In the 3 mm plastic front of a robot there is an upright slot, 18 × 57 mm with 3.5 mm corners, that needs a dark filling with a range sensor looking out through it; the same part must tie the front to the floor plate. From the slot's centre, the floor's upper face is 61 mm below, and an M4 screw rises through it on the slot's centre line, about 45 mm behind the front's inner face, which leans forward by some 15° as it rises. The sensor is 11 mm wide, 22 high and 20 long, level with the slot's centre and starting about 3.5 mm behind that inner face; a seam flange stands 15 mm outboard of the centre, the place is outdoors, and 80 are wanted a year.

One piece has to follow a leaning, curved wall, fill a slot, hold a sensor and reach the floor. Printing it in PA12 does all that without a tool, and the dark nylon needs no paint.

The body is 28 mm wide and 69 high. It follows the wall's inner face with 0.2 mm for glue and overlaps the slot by 5 mm at each side, where it is bonded. A plug with 0.3 mm of play enters the slot and stops halfway through the wall.

A through pocket of 11.4 × 22.4 mm takes the sensor with 0.2 mm of glue all round and leaves its view open.

From the body a 5 mm web on the inboard side runs down to a foot 7 mm thick. There a 5.6 mm bore, 6 mm deep, takes a brass M4 insert, so the screw comes from below and none shows in front. The usual M4 insert for melting in wants that width, and a 5 mm bore would be 0.6 mm too tight for it. If the insert's maker gives another figure, the bore follows it. The web's place at the side leaves the insert open to the melting tool.

The part in CadQuery (millimetres):

```python
"""Right insert, drawn where it sits in the robot: z is the height over the ground, the front looks toward -y, and the slot's centre is at x = -214, z = 363.
slot_insert() draws the left one, at x = 214, and the last line mirrors it."""

import math
import cadquery as cq

FLOOR_Z = 302
WALL, GLUE = 3, 0.2
SIDE_X = 267
BAND_X = 274
LIP_Y = -333
LEDGE = 10
REAR_Y, REAR_R = 322, 100
NOSE_R, LIP_R, TAPER_Y, TAPER = 38, 55, -130, 8
NOSE = [(286, -321, 0), (308, -321, 0), (328, -323, 0), (348, -329, 0), (368, -335, 0), (388, -340, 0.7), (406, -342, 1.7),
        (421, -339, 2.7), (433, -332, 3.5), (442, -321, 4.1), (449, -305, 4.6), (455, -287, 5), (462, -266, 5.4)]  # height, front, side drawn in
CREASE = [(-345, 318), (-282, 329), (-162, 356), (-72, 371), (30, 379), (140, 382), (240, 380), (340, 377)]  # y, top of the lower band
SLOT_X, SLOT_W, SLOT_Z, SLOT_H = 214, 18, 363, 57
POD_FOOT_Y = -285
FOOT_T = 7
CLEAR = {3: 3.4, 4: 4.5, 5: 5.5, 6: 6.6}


def block(x0, x1, y0, y1, z0, z1):
    return cq.Workplane("XY").box(x1 - x0, y1 - y0, z1 - z0, centered=False).translate((x0, y0, z0))


def plan(z, half, front, rear, nose, inset=0, nose_inset=None):
    """The body from above: a round tail, and sides that draw in toward a round nose."""
    h, r, n = half - inset, REAR_R + half - SIDE_X - inset, nose - inset
    f, b, lean = front + (inset if nose_inset is None else nose_inset), rear - inset, math.radians(5)
    cx, cy = h - TAPER - n, f + n
    knee = (cx + n * math.cos(lean), cy - n * math.sin(lean))
    return (
        cq.Workplane("XY", origin=(0, 0, z))
        .moveTo(h - r, b)
        .radiusArc((h, b - r), r)
        .lineTo(h, TAPER_Y)
        .spline([knee], tangents=[(0, -1), (-math.sin(lean), -math.cos(lean))], includeCurrent=True)
        .radiusArc((cx, f), n)
        .lineTo(-cx, f)
        .radiusArc((-knee[0], knee[1]), n)
        .spline([(-h, TAPER_Y)], tangents=[(-math.sin(lean), math.cos(lean)), (0, 1)], includeCurrent=True)
        .lineTo(-h, b - r)
        .radiusArc((r - h, b), r)
        .close()
    )


BAND_Y = REAR_Y + BAND_X - SIDE_X


def below(curve, drop=0):
    """All that lies under a line of the side view."""
    return (
        cq.Workplane("YZ", origin=(-300, 0, 0))
        .spline([(y, z - drop) for y, z in curve])
        .lineTo(curve[-1][0], 250)
        .lineTo(curve[0][0], 250)
        .close()
        .extrude(600)
    )


def skin(inset):
    """The white body with its lower band, or the room in it."""
    band = (
        plan(NOSE[0][0] - 1, BAND_X, LIP_Y, BAND_Y, LIP_R, inset)
        .extrude(120)
        .intersect(below(CREASE, inset))
        .faces(">Z")
        .edges()
        .chamfer(LEDGE - 0.59 * inset)
    )
    rows = []
    for a, (z, y, side), b in zip([NOSE[0], *NOSE], NOSE, [*NOSE[1:], NOSE[-1]]):
        lean = math.atan2(b[1] - a[1], b[0] - a[0])
        tuck = 5 * (z < 320)  # the foot of the nose lies within the band
        row = plan(z - inset * math.sin(lean), SIDE_X - side, y, REAR_Y, NOSE_R + tuck, inset, inset * math.cos(lean))
        rows.append(row.val())
    return cq.Workplane(obj=cq.Solid.makeLoft(rows)).union(band)


def slot_plug(play=0):
    return (
        cq.Workplane("XZ", origin=(SLOT_X, -320, SLOT_Z))
        .rect(SLOT_W - 2 * play, SLOT_H - 2 * play)
        .extrude(40)
        .edges("|Y")
        .fillet(3.5 - play)
    )


RANGER = (11, 20, 22)


def slot_insert():
    """The dark insert behind a slot: it holds a range sensor, and ties the fascia to the floor."""
    plug = slot_plug(0.3).intersect(skin(1.5))
    return (
        block(SLOT_X - 14, SLOT_X + 14, -350, -315, SLOT_Z - 33, SLOT_Z + 36)
        .union(block(SLOT_X - 14, SLOT_X - 9, -318, POD_FOOT_Y + 8, FLOOR_Z, SLOT_Z - 14))
        .union(block(SLOT_X - 14, SLOT_X + 9, -305, POD_FOOT_Y + 8, FLOOR_Z, FLOOR_Z + FOOT_T))
        .intersect(skin(WALL + GLUE))
        .union(plug)
        .cut(block(SLOT_X - RANGER[0] / 2 - GLUE, SLOT_X + RANGER[0] / 2 + GLUE, -350, -300, SLOT_Z - RANGER[2] / 2 - GLUE, SLOT_Z + RANGER[2] / 2 + GLUE))
        .copyWorkplane(cq.Workplane("XY", origin=(0, 0, FLOOR_Z + FOOT_T)))
        .pushPoints([(SLOT_X, POD_FOOT_Y)])
        .cboreHole(CLEAR[4], 5.6, 6, FOOT_T)  # M4 insert, melted into a 5.6 bore
    )


result = slot_insert().mirror("YZ")
```
